Six corners join the tube frame of a spraying drone, and each is split level with the tubes' axes; this is the lower half, 900 a year, used outdoors in wet and chemicals. Measured from the point where the axes meet, with x outward along the arm, two 28 mm tubes lie at ±150° and start 29.9 mm out, M4 screws come down from the upper half 51 mm along each tube (ending 23 mm below the axes) and at x −42, and three leads pass along x through a grommet for a 20 mm hole in a 2 mm panel. The arm's 14 mm tongue, 16.5 mm wide with its bushes and shim, hinges at x 8, z −17 on a 6 mm pin with an 8 mm shoulder, folds 80° down to a stop, and can load pin and stop with 4 kN; in flight only the upper half may touch the arm's face, at x 8.

Two tube seats, a hinge fork and a lead passage meet here at odd angles. Cut from a block, most of the metal would be chips, so the half is investment cast in A356 and heat treated; fork and holes are then machined.

Each seat is 28.4 mm across, which leaves 0.2 mm round the tube for adhesive, over about 28 mm of length. Bosses reach 23.5 mm below the axes and give the long screws about 9 mm of thread.

The fork's gap is 17 mm, 0.5 mm more than the stack, so the pin's shoulder presses on the shim and not on the ear. One ear is bored 8 mm for that shoulder, the other 6 mm. At 2 kN each, the holes bear about 60 MPa; the larger's 2.5 mm outer wall needs testing.

A flat behind the gap stops the tongue over 14 × 3.4 mm, about 84 MPa. The outer face stands back 0.6 mm, clear of the arm. A 2 mm bulkhead takes the grommet.

The model, in build123d:

```python
"""Lower corner."""

import math
from build123d import *

TUBE_D = 28
PLATE_T = 2
CAST_BLEND = 0.6
STOCK, LEAD_IN = 0.5, 0.5  # left on castings where they are machined; chamfer at the mouth of a bore
BRANCH_D, BRANCH_L, BRANCH_ANGLE = 33, 58, 150
BRANCH_SEAT, BRANCH_SEAT_FROM, BRANCH_ROOM = 28.4, 29.5, 23
BRANCH_BOLT, BRANCH_BOSS_D, BRANCH_BOSS_TOP, BRANCH_BOSS_FOOT = 51, 10, 17, 23.5
NOSE_D, NOSE_BORE, NOSE_FROM, FACE_X = 34, 24.4, -14, 8
WEB_X, WEB_SCREW_X, WEB_TOP, WEB_FOOT = -50, -42, 5, 8
PORT_AT, PORT_BOSS = (49, 3.5), (7, 18)  # a screw shuts the port through which each tube's seat is filled with adhesive: place along the branch and height; its boss and that one's top
BULKHEAD_X = (-4 - PLATE_T, -4)  # a split grommet in it grips the arm's leads and shuts the frame; it is put in and taken out through the open fold
HINGE_Z, KNUCKLE_R, KNUCKLE_ROOM = -17, 6.5, 7.1
FORK_CAST = 15
FORK_FLANKS = (-9, 8)
FORK_W = 27
FACE_RELIEF = 0.6
EAR_W = 20
HINGE_D = 6
HINGE_SHOULDER = (8, 8.5)
CATCH = (-4.5, 23)
CATCH_GAP = 11.4
EAR_R = 4
SEAL_HOLE = 20
UP = (Align.CENTER, Align.CENTER, Align.MIN)
X, Y, Z, CUT = Vector(1, 0, 0), Vector(0, 1, 0), Vector(0, 0, 1), Mode.SUBTRACT


def polar(r, angle, z=0):
    return Vector(r * math.cos(math.radians(angle)), r * math.sin(math.radians(angle)), z)


def post(start, way, d, length, mode=Mode.ADD):
    """A round boss or hole, from start along way."""
    with Locations(Plane(Vector(start), z_dir=way)):
        Cylinder(d / 2, length, align=UP, mode=mode)


def block(x, y, z, mode=Mode.ADD):
    """A box between three pairs of coordinates."""
    with Locations((sum(x) / 2, sum(y) / 2, sum(z) / 2)):
        Box(abs(x[1] - x[0]), abs(y[1] - y[0]), abs(z[1] - z[0]), mode=mode)


def both(width):
    return -width / 2, width / 2


def outline(points, plane=Plane.XY):
    """A face through corner points on a plane."""
    return Face(Wire.make_polygon([plane.from_local_coords(p) for p in points]))


def socket_bore(mouth, way, d, depth):
    """A flat-bottomed bore with its lead-in."""
    post(mouth, way, d, depth, CUT)
    with Locations(Plane(Vector(mouth), z_dir=way)):
        Cone(d / 2 + LEAD_IN, d / 2, LEAD_IN, align=UP, mode=CUT)


def branch(s, side=1, z=0):
    """The point so far along a corner's branch."""
    return polar(s, side * BRANCH_ANGLE, z)


def corner_hollows():
    """The seats of both side tubes, and the way from them through the bulkhead's hole to the fold's face."""
    with BuildPart() as hollows:
        post((NOSE_FROM + 4, 0, 0), X, NOSE_BORE, FACE_X - NOSE_FROM - 4 + STOCK)
        post(branch(3), branch(1), BRANCH_ROOM, BRANCH_SEAT_FROM)
        post(branch(BRANCH_SEAT_FROM), branch(1), BRANCH_SEAT, BRANCH_L - BRANCH_SEAT_FROM + 1)
        block(BULKHEAD_X, both(2 * NOSE_D), both(NOSE_D), CUT)
        post(X * BULKHEAD_X[0], X, SEAL_HOLE, PLATE_T)
        split(bisect_by=Plane.XZ, keep=Keep.BOTTOM)
        mirror(about=Plane.XZ)
    return hollows.part


def port(side=1):
    """The mouth of an adhesive port, and the way out of it."""
    way = polar(1, side * (BRANCH_ANGLE - 90))
    return branch(PORT_AT[0], side, PORT_AT[1]) + way * PORT_BOSS[1], way


def corner_casting(up):
    """The upper (1) or lower (-1) half of a corner: two sockets for the sides, and the fold's face."""
    with BuildPart() as half:
        post((NOSE_FROM, 0, 0), X, NOSE_D, FACE_X - NOSE_FROM + (STOCK if up > 0 else -FACE_RELIEF))
        post(branch(3), branch(1), BRANCH_D, BRANCH_L - 3)
        post(branch(BRANCH_BOLT), Z * up, BRANCH_BOSS_D, BRANCH_BOSS_TOP if up > 0 else BRANCH_BOSS_FOOT)
        fillet(half.edges(Select.NEW), CAST_BLEND)
        extrude(outline([(-20, 0), (WEB_X, 20), (WEB_X, 0)]), WEB_TOP if up > 0 else WEB_FOOT, dir=Z * up)
        if up > 0:  # ears for the catch pin
            x, z = FACE_X + CATCH[0], CATCH[1]
            with BuildSketch(Plane.XZ.offset(-CATCH_GAP / 2)):
                Polygon((x - 9, 12), (x + EAR_R, 12), (x + EAR_R, z), (x - 3.6, z + 1.4), align=None)
                with Locations((x, z)):
                    Circle(EAR_R)
            extrude(amount=CATCH_GAP / 2 - EAR_W / 2)
            with BuildSketch(Plane(port()[0], x_dir=Z, z_dir=port()[1])):
                SlotCenterPoint((-PORT_AT[1], 0), (0, 0), PORT_BOSS[0])
            extrude(amount=TUBE_D / 2 - PORT_BOSS[1])
        else:  # fork, with the flat that stops the fold
            with BuildSketch(Plane.XZ.offset(-FORK_CAST / 2)):
                Polygon((-11, -8), (-11, -12), (FACE_X - 3.6, HINGE_Z - 5.4), (FACE_X - FACE_RELIEF, HINGE_Z), (FACE_X - FACE_RELIEF, -8), align=None)
                with Locations((FACE_X, HINGE_Z)):
                    Circle(KNUCKLE_R)
            extrude(amount=FORK_CAST / 2 - FORK_W / 2)
            block((-6, FACE_X - KNUCKLE_ROOM), (0, FORK_CAST / 2), (HINGE_Z - 0.02, -10))
            block((FACE_X - KNUCKLE_ROOM, 20), (-1, FORK_CAST / 2), (-30, -8), CUT)
        add(corner_hollows(), mode=CUT)
        block((-80, 30), (0, 60), (0, 40 * up), Mode.INTERSECT)
        mirror(about=Plane.XZ)
    return half.part


with BuildPart() as half:
    add(corner_casting(-1))
    block((FACE_X - KNUCKLE_ROOM, 20), FORK_FLANKS, (-30, -5), CUT)
    for at in (branch(BRANCH_BOLT), branch(BRANCH_BOLT, -1), (WEB_SCREW_X, 0, 0)):
        post(at, -Z, 4, 30, CUT)  # M4
    post((FACE_X, 0, HINGE_Z), Y, HINGE_D, FORK_W, CUT)
    socket_bore((FACE_X, -FORK_W / 2, HINGE_Z), Y, HINGE_SHOULDER[0], FORK_W / 2)

result = half.part
```
